A small steel shaft needs a guide at its lower end, in the gear deck of a micro servo. The deck is aluminium, 1 mm thick, with a 3.00 mm hole; call its top face Z 0.

The shaft's journal is 1.985 mm, hardened and ground, begins at Z -1.2 and ends upward in a 2.3 mm shoulder at Z 0.46, which may rest on your part. Below the journal the shaft is thinner. Under the deck a potentiometer with a 3.04 mm bore has to be centred on the shaft; its rotor starts at Z -1.57 and must not be touched.

The shaft swings 60 degrees either way at up to 675 degrees a second, greased, with up to 27 N sideways at stall. Our smallest reamer is 2 mm. We make 1,500 a year, for use between -10 and 60 °C.

Slow swinging under grease suits phosphor bronze on hardened steel. The load is light: the journal bears on the bore from Z -1.2 to 0.4, and 27 N over 2 x 1.6 mm is about 8.4 MPa.

The bore is reamed to 2 mm, which leaves 0.015 mm of play on the journal before pressing; the press takes up roughly 0.01 mm of it. A press 0.01 mm tighter would take up the rest, so the 2 mm reamer goes through once more when the bush is in the deck, and the journal has its 0.015 mm again. Seat and bore are turned in one chucking, so the potentiometer is centred on the same axis as the shaft.

The outside is 3.02 mm, for a 0.02 mm press in the deck and 0.02 mm of play in the potentiometer. It runs down to Z -1.5: 0.5 mm stands out below the deck as the centring spigot and stops 0.07 mm short of the rotor. Its last 0.3 mm is tapered to start both fits.

On top, a flange of 3.4 x 0.4 mm sets the pressing depth and gives the shaft's shoulder a bronze face, with 0.06 mm of end play.

CAD program (build123d, mm):

```python
"""Bush."""

from build123d import *

BUSH_BORE = 2  # the smallest reamer in stock
BUSH_SEAT, BUSH_GRIP, FLANGE_D, FLANGE_T, BUSH_L = 3, 0.02, 3.4, 0.4, 1.5  # its end stands out under the deck and centres the potentiometer
LEAD_IN, EDGE_BREAK = 0.3, 0.12

with BuildPart() as bush:
    with BuildSketch(Plane.XZ):
        seat = (BUSH_SEAT + BUSH_GRIP) / 2
        Polygon((BUSH_BORE / 2, -BUSH_L), (seat - EDGE_BREAK, -BUSH_L), (seat, LEAD_IN - BUSH_L), (seat, 0),
                (FLANGE_D / 2, 0), (FLANGE_D / 2, FLANGE_T), (BUSH_BORE / 2, FLANGE_T), align=None)
    revolve(axis=Axis.Z)

result = bush.part
```
